- 200,000 a year, for the left leg of a toy robot: armour from ankle to upper thigh, to look like overlapping metal plates.
- Datum: the ankle axis; x is measured left from the robot's centre plane.
- The leg's front is a ridge. It runs from x 20, 3.8 mm ahead of the axis and 3.5 mm up, through x 19.6, 5.8 mm ahead and 24 mm up, to x 14.6, 9 mm ahead and 46.5 mm up.
- The shin has two Ø2.2 holes at x 18.2, 9.5 and 19.5 mm up, open to the inside of the leg. Each goes through a Ø4.4 pad there, whose inner face lies 0.6 mm ahead of the axis at the lower hole and 1.7 mm at the upper.
- The ankle's hinge lug fills x 22.6 to 26.1, up to 5.7 mm above the axis and 2.7 mm ahead of it.
- The leg swings forward 101°. The foot's top lies 6.7 mm below the axis, and 8.5 mm below it at 4.8 mm ahead.
- Load: a 10 N knock from the front.

The guard must follow a bent leg closely, so its back is the leg's own surface and only its front is free. I step the front into four plates down the thigh and four down the shin, with an oval pad at the ankle. It is moulded in ABS and sprayed silver before assembly, which saves masking the leg. Cut exactly to the leg, its lips would have no gap on the leg's sides, which lean only about 1°, so paint or a few hundredths of moulding error would keep the guard from seating. I therefore cut its back about 0.1 mm clear of the leg, at the lips and at the steps of knee and hip alike. The guard is pressed home against the leg's front while its studs are headed.

The lower end decides the thickness. When the leg folds forward, whatever stands ahead of the ankle swings down onto the foot, so the lower end stands no more than about 6.6 mm ahead of the axis. Behind the pad the guard is cut away for the hinge lug.

Two 2 mm studs go through the shin and a third through the thigh, and a hot punch forms 3.4 mm heads on them inside the leg, so nothing shows in front. With the shin's two alone, the thigh end would reach some 23 mm past the upper stud and only rest on the leg, which is enough for a knock from the front but not for a child prying at it. The third stud stands at x 15, 34.5 mm above the axis, and only some 8 mm reaches past it. The brief gives the thigh no hole there, so I ask the leg's designer for one of Ø2.2, through a Ø4.4 pad whose inner face lies 4.2 mm ahead of the axis.

CAD program (FreeCAD, mm):

```python
"""Left leg guard, drawn where it stands on the robot.

It faces -y, +x is the robot's left, and the origin lies on the floor under the rear axle; the ankle axis is at y = -65, z = 41.5.
The studs are drawn with their heads formed; they are moulded straight, about 2.5 mm past the seat."""

import math
import FreeCAD as App
import Part
from FreeCAD import Vector

DRAFT = 1
RIB_DRAFT = 0.6
ROOT = 0.4
STUD = 2
STUD_HEAD = (3.4, 1)
PELVIS = [(0, -80, 97), (0, -80.8, 86), (19.6, -72, 97.5), (19.8, -70, 85), (4, -77.4, 77), (0, -77.8, 77), (10, -78.6, 90)]
THIGH = [(8.6, -73, 86), (14.6, -74, 88), (19.6, -68.5, 88), (14.2, -68.6, 62), (19.4, -70.4, 62), (23.2, -66, 62), (22.6, -67.5, 72)]
SHIN = [(14.2, -68.2, 65.4), (19.6, -70.8, 65.4), (23, -66.6, 65.4), (13.6, -65.6, 45), (20, -68.8, 45), (23, -65.6, 45)]
PIPING = [(17.6, -72.2, 83), (19, -71, 83), (21.4, -69.8, 68), (22.6, -68.4, 68)]
MASS_BACK = -45
HEEL = [(-67.6, 47), (-67.7, 38.2, 3), (-61.4, 38, 3.2), (-60.4, 47.2)]
GUARD_BACK = -63.6
SHIN_PLATES, THIGH_PLATES = [66.4, 60, 53.4, 47, 41.6], [83, 78.5, 74.4, 70, 65]
GUARD_STUDS = [((18.2, 51), -69.3, -65.6), ((18.2, 61), -70.4, -66.7), ((15, 76), -72.9, -69.2)]  # two in the shin, one in the thigh
GUARD_GAP = 0.1  # for paint and moulding error, between the guard's back and the leg
FLAT = 1e-7  # corners this close to a plane or a line lie on it


def whole(half):
    """A set of corners with its mirror image in x."""
    return [*half, *((-p[0], *p[1:]) for p in reversed(half) if p[0])]


def post(at, d, start, end, draft):
    """A round post along y, of diameter d at start, which narrows by its draft toward end."""
    long = end - start
    return Part.makeCone(d / 2, d / 2 - long * math.tan(math.radians(draft)), long, Vector(at[0], start, at[1]), Vector(0, 1, 0))


def stud(at, root, seat):
    """A stud and the head that a hot punch makes of its end, behind the seat."""
    return [post(at, STUD, root, seat, RIB_DRAFT), post(at, STUD_HEAD[0], seat, seat + STUD_HEAD[1], 20)]


def outline_of(points, normal):
    """The closed convex outline of points in a plane, counterclockwise about its normal."""
    loop = [max(points, key=lambda p: (p - points[0]).Length)]
    while len(loop) < 2 or loop[-1] is not loop[0]:
        here = ahead = loop[-1]
        for p in points:
            turn = (ahead - here).cross(p - here).dot(normal)
            if turn < -FLAT or (turn <= FLAT and (p - here).Length > (ahead - here).Length):
                ahead = p
        loop.append(ahead)
    return loop


def facets(points):
    """The faceted body that the corners span."""
    sides = {}
    count = len(points)
    for i in range(count):
        for j in range(i + 1, count):
            for k in range(j + 1, count):
                normal = (points[j] - points[i]).cross(points[k] - points[i])
                if normal.Length < 1e-6:
                    continue
                normal.normalize()
                heights = [(p - points[i]).dot(normal) for p in points]
                if max(heights) > FLAT and min(heights) < -FLAT:
                    continue
                if max(heights) > FLAT:
                    normal = normal * -1
                sides[tuple(n for n, h in enumerate(heights) if abs(h) <= FLAT)] = normal
    faces = [Part.Face(Part.makePolygon(outline_of([points[n] for n in side], normal))) for side, normal in sides.items()]
    body = Part.Solid(Part.Shell(faces))
    if body.Volume < 0:
        body.reverse()
    return body


def relief(points, base):
    """A faceted boss with these corners, which faces -y and whose flanks run down to the base with draft."""
    points = [Vector(*p) for p in points]
    x0, z0 = (sum(p[k] for p in points) / len(points) for k in (0, 2))
    reach = min(max((p.x - x0) * math.cos(math.radians(a)) - (p.z - z0) * math.sin(math.radians(a)) for p in points) for a in range(0, 360, 5))
    apex = Vector(x0, base - reach / math.tan(math.radians(DRAFT * 0.8)) - max(base - p.y for p in points), z0)
    return facets([*points, *(apex + (p - apex) * ((base - apex.y) / (p.y - apex.y)) for p in points)])


def figure_skin():
    """The figure's pelvis, left thigh and shin, with the piping on the thigh, and the thigh blended into the pelvis."""
    masses = [relief(mass, MASS_BACK) for mass in (whole(PELVIS), THIGH, SHIN)]
    skin = masses[0].fuse([*masses[1:], relief(PIPING, -60)]).removeSplitter().Solids[0]
    crease = []
    for edge in skin.Edges:
        box = edge.BoundBox
        if edge.Length > 10 and box.XMin > 9 and box.XMax < 11 and box.ZMin > 78 and box.ZMax < 81:
            crease.append(edge)
    return skin.makeFillet(ROOT, crease)


def heel_room():
    """The room for the heel, which widens toward the back by its draft."""
    start, end = HEEL[0][0] - 0.3, -50
    rims = []
    for y, out in ((start, 0), (end, (end - start) * math.tan(math.radians(DRAFT)))):
        outline = [(5 - out, 35 - out), (30 + out, 35 - out), (30 + out, 47.3 + out), (19.6 - out, 47.3 + out), (19.6 - out, 45.4 + out), (5 - out, 45.4 + out)]
        rims.append(Part.makePolygon([Vector(x, y, z) for x, z in outline + outline[:1]]))
    return Part.makeLoft(rims, True, True)


def guard_form():
    """Overlapping plates down the left thigh and shin, and the oval pad at the ankle."""
    plates = []
    for top, low in zip(SHIN_PLATES, SHIN_PLATES[1:]):
        section = lambda z, out: [(12.4 - (66 - z) * 0.02 - out / 2, -69.2 + (66 - z) * 0.11 - out, z), (19.8, -72.4 + (66 - z) * 0.09 - out, z), (24.2 + out / 2, -67.8 + (66 - z) * 0.04 - out, z)]
        plates.append(relief([*section(top + 0.1, -0.5), *section(top - 0.6, 0.1), *section(low + 0.5, 0.3), *section(low - 0.1, -0.4)], GUARD_BACK))
    for top, low in zip(THIGH_PLATES, THIGH_PLATES[1:]):
        section = lambda z, out: [(12 - (z - 66) * 0.23, -70.4 - (z - 66) * 0.23 - out, z), (17.4 - (z - 66) * 0.25, -72.4 - (z - 66) * 0.19 - out, z + 0.5), (19.8 - (z - 66) * 0.27, -72.2 - (z - 66) * 0.18 - out, z + 1)]
        plates.append(relief([*section(top + 0.1, -0.4), *section(top - 0.7, 0.3), *section(low + 0.5, 0.6), *section(low - 0.1, -0.3)], -68.4))
    pad = [(23.2 + 1.4 * math.cos(math.radians(a)), -70.4 + 1.2 * math.cos(math.radians(a)), 47.4 + math.copysign(3, 180 - a) + 2 * math.sin(math.radians(a))) for a in range(15, 360, 30)]
    return plates[0].fuse([*plates[1:], relief(pad, -67)]).removeSplitter().cut(heel_room())


def eased(mass):
    """A mass of the figure, larger by the guard's gap in front and all round."""
    x0, z0 = (sum(p[k] for p in mass) / len(mass) for k in (0, 2))
    return relief([(x + math.copysign(GUARD_GAP, x - x0), y - GUARD_GAP, z + math.copysign(GUARD_GAP, z - z0)) for x, y, z in mass], MASS_BACK)


def make_left_leg_guard():
    """A plate that lies on the figure."""
    piece = guard_form()
    for mass in (whole(PELVIS), THIGH, SHIN):
        piece = piece.cut(eased(mass))
    piece = piece.cut(figure_skin()).removeSplitter()
    for each in GUARD_STUDS:
        piece = piece.fuse(stud(*each))
    return piece.removeSplitter()


result = make_left_leg_guard()
Part.show(result)
```
